The speed control of a garden blower vacuum has a triac that sheds 12 W. This part passes that heat to an air stream inside the handle, and holds the triac so that its soldered legs carry no load when the tool is dropped. Datum: the first of two screw holes in the circuit board.

- Board: 1.6 mm thick. Two M2 x 6 screws come through it, 12 mm apart.
- Triac: insulated tab, lying flat on a face square to the board, 2 mm to one side of the line of screws. Its M3 hole is 16 mm above the board and 12.8 mm from the datum, away from the second screw.
- The tab is 10.2 mm wide and ends 2.8 mm above its hole. An M3 x 6 screw holds it, with 4.2 mm left beyond the tab and washer.
- The board ends 13 mm from the triac's face. Air flows along the board.
- Yearly need: 150,000.

Air flows one way along the board, so the section can be constant, and I saw the piece from a 6063 aluminium extrusion.

The base is 4 mm thick: enough thread for the triac's M3 screw, and just enough edge for M2 holes at its middle, with 1 mm left on either side. It is 18.8 mm wide, so it stands on the board and ends level with the triac's tab.

Five fins, 1.2 mm thick and 8.5 mm high, run its 34 mm length. The lowest lies flat on the board, so nine of their ten sides meet the air. These add 9 x 8.5 x 34 = 2,601 mm², where the bare base would offer 640. The gaps are 3.2 mm, and the M3 hole falls in the middle of one, so its drill and screw miss the fins.

The two M2 holes are drilled 7 mm deep and threaded for 5.5. The screws enter 4.4 mm, so they clamp before they bottom. The clamped base then carries the triac in a fall, and its legs carry current only.

The model, in OpenSCAD:

```openscad
/*
Heat sink.

The origin is the middle of the face that takes the triac; the fins run along X and point to +Z.
The board lies at Y = 9.4, and the axis of the datum hole is at X = 1, Z = 2.
*/

$fn = 96;
eps = 0.01;

SINK_L = 34;
SINK_BASE = 4;
SINK_H = 12.5;
FINS = 5;
FIN_PITCH = 4.4;
FIN_T = 1.2;
SINK_W = (FINS - 1) * FIN_PITCH + FIN_T;
FIN_Y = [for (k = [0 : FINS - 1]) (k - (FINS - 1) / 2) * FIN_PITCH];
SINK_SCREW = 2;
SINK_SCREW_X = [1, 13];
SINK_TAP_DRILL = 1.6;
SINK_THREAD = 5.5;
SINK_HOLE = 7;
TRIAC_AT = [-11.8, -1.5 * FIN_PITCH];
TRIAC_SCREW = 3;

module sink_section() {
    translate([-SINK_W / 2, 0])
        square([SINK_W, SINK_BASE]);
    for (y = FIN_Y)
        translate([y - FIN_T / 2, 0])
            square([FIN_T, SINK_H]);
}

module screw_hole() {
    translate([0, 0, -eps]) {
        cylinder(d = SINK_TAP_DRILL, h = SINK_HOLE + eps);
        cylinder(d = SINK_SCREW, h = SINK_THREAD + eps);
    }
}

module sink() {
    difference() {
        rotate([90, 0, 90])
            linear_extrude(height = SINK_L, center = true)
                sink_section();

        translate([TRIAC_AT[0], TRIAC_AT[1], -eps])
            cylinder(d = TRIAC_SCREW, h = SINK_BASE + 2 * eps);

        for (x = SINK_SCREW_X)
            translate([x, SINK_W / 2, SINK_BASE / 2])
                rotate([90, 0, 0])
                    screw_hole();
    }
}

sink();
```
